- Job: hold a service hatch in the front of a robot's plastic skirt, and stay in the skirt when the hatch is off.
- Hatch: 3 mm ABS, 356 wide round the curve, 108 high, corner radius 46. Its back is a plain cylinder of radius 280.2.
- Datum: the hatch's centre. Six 2.9 × 9.5 tapping screws pass through it at (±82, 47), (±54, −47) and (±171, 0).
- Skirt: ABS, 3 mm, with an opening 1 mm larger than the hatch all round. Its inside lies 1.8 mm outside the hatch's back at mid-height and also curves vertically, at a radius of about 1,700.
- Access: a hand must reach motor plugs and brake levers, through at least 300 × 65 mm.
- Kicks and mop water reach the hatch. Nothing may show outside.
- 100 a year.

The hatch needs a seat all round and thread for six screws, and the skirt must show no fastener. A ring of ABS bonded inside the skirt gives both, and ABS bonds well to ABS.

It is cut flat and bent hot over a drum to the hatch's own back radius, 280.2 mm, so the hatch lies flat on it. The skirt curves vertically as well, and the gap to it varies from almost nothing to about 2 mm. Gap-filling adhesive takes that up, so the frame can stay curved one way only.

The ring reaches 14 mm beyond the hatch, which leaves 13 mm to bond behind the skirt's edge. It reaches 13 mm inward under the hatch. The screws sit 7 mm from the hatch's edge and so have 6 mm of frame on their inner side. The opening that remains for the hand is 82 mm high and 330 mm wide round the hatch's outer face, which comes to 302 mm straight across the middle of the frame's inner face, where 300 is required. A 17 mm ledge would give the screws 10 mm of frame on that side, but would clear only 295 mm, 5 mm short.

The frame is 6 mm thick. A 9.5 mm screw has 6.5 mm left after the hatch and so uses the full depth of its 2.3 mm pilot hole.

The part in CadQuery (millimetres):

```python
"""Hatch frame. The origin lies on the axis of its curve, 283.2 mm straight behind the centre of the hatch's outer face; z points out of the skirt and y up along it."""

import math
import cadquery as cq


def sin(degrees):
    return math.sin(math.radians(degrees))


def cos(degrees):
    return math.cos(math.radians(degrees))


PILOT = {2.9: 2.3, 4.2: 3.3}  # holes for tapping screws
WALL = 3
HEM_Z, HEM_R = 20, 288
SKIRT_ARCS = [(8000, 0.7), (1700, 8.5), (4400, 4), (900, 10)]
HATCH = dict(z=198, width=356, height=108, corner=46, sink=1.8, screws=[(-82, 47), (82, 47), (-54, -47), (54, -47), (-171, 0), (171, 0)])
FRAME_T = 6
FRAME_LAP = 14
FRAME_LEDGE = 13  # clears 302 straight across the inner face, for a hand


def hatch_radius():
    """The outer radius of the hatch, about the axis on which it is rolled."""
    r, z, lean = HEM_R, HEM_Z, 0
    for radius, turn in SKIRT_ARCS:
        rise = radius * (sin(lean + turn) - sin(lean))
        if z + rise >= HATCH["z"]:
            break
        r += radius * (cos(lean + turn) - cos(lean))
        z += rise
        lean += turn
    hatch_lean = math.degrees(math.asin(sin(lean) + (HATCH["z"] - z) / radius))
    r += radius * (cos(hatch_lean) - cos(lean))
    return r / cos(hatch_lean) - HATCH["sink"]


HATCH_R = hatch_radius()


def hatch_outline(grow=0):
    x, y = HATCH["width"] / 2 + grow, HATCH["height"] / 2 + grow
    corners = [cq.Vector(-x, -y, 0), cq.Vector(x, -y, 0), cq.Vector(x, y, 0), cq.Vector(-x, y, 0)]
    outline = cq.Wire.makePolygon(corners, close=True)
    return outline.fillet2D(HATCH["corner"] + grow, outline.Vertices())


def mapped(outline, where):
    """An outline with each of its points moved by a function."""
    return cq.Wire.assembleEdges(
        [
            cq.Edge.makeSpline(
                [cq.Vector(*where(p)) for p in edge.positions([k / 8 for k in range(9)])],
                parameters=list(range(9)),
            )
            for edge in outline.Edges()
        ]
    )


def hatch_wedge(grow):
    """All that lies square over and under the hatch's outline once it is rolled."""
    outline = hatch_outline(grow)
    rims = [
        mapped(outline, lambda p: (z * math.tan(p.x / HATCH_R), p.y, z))
        for z in (0.6 * HATCH_R, HATCH_R + 5)
    ]
    return cq.Workplane(obj=cq.Solid.makeLoft(rims, True))


frame = (
    cq.Workplane("XZ")
    .circle(HATCH_R - WALL)
    .circle(HATCH_R - WALL - FRAME_T)
    .extrude(HATCH["height"], both=True)
    .intersect(hatch_wedge(FRAME_LAP))
    .cut(hatch_wedge(-FRAME_LEDGE))
)

for x, y in HATCH["screws"]:
    turn = math.degrees(x / HATCH_R)
    seat = cq.Plane(origin=(0, y, 0), xDir=(0, 1, 0), normal=(sin(turn), 0, cos(turn)))
    frame = frame.cut(cq.Workplane(seat).circle(PILOT[2.9] / 2).extrude(HATCH_R + 10))

result = frame
```
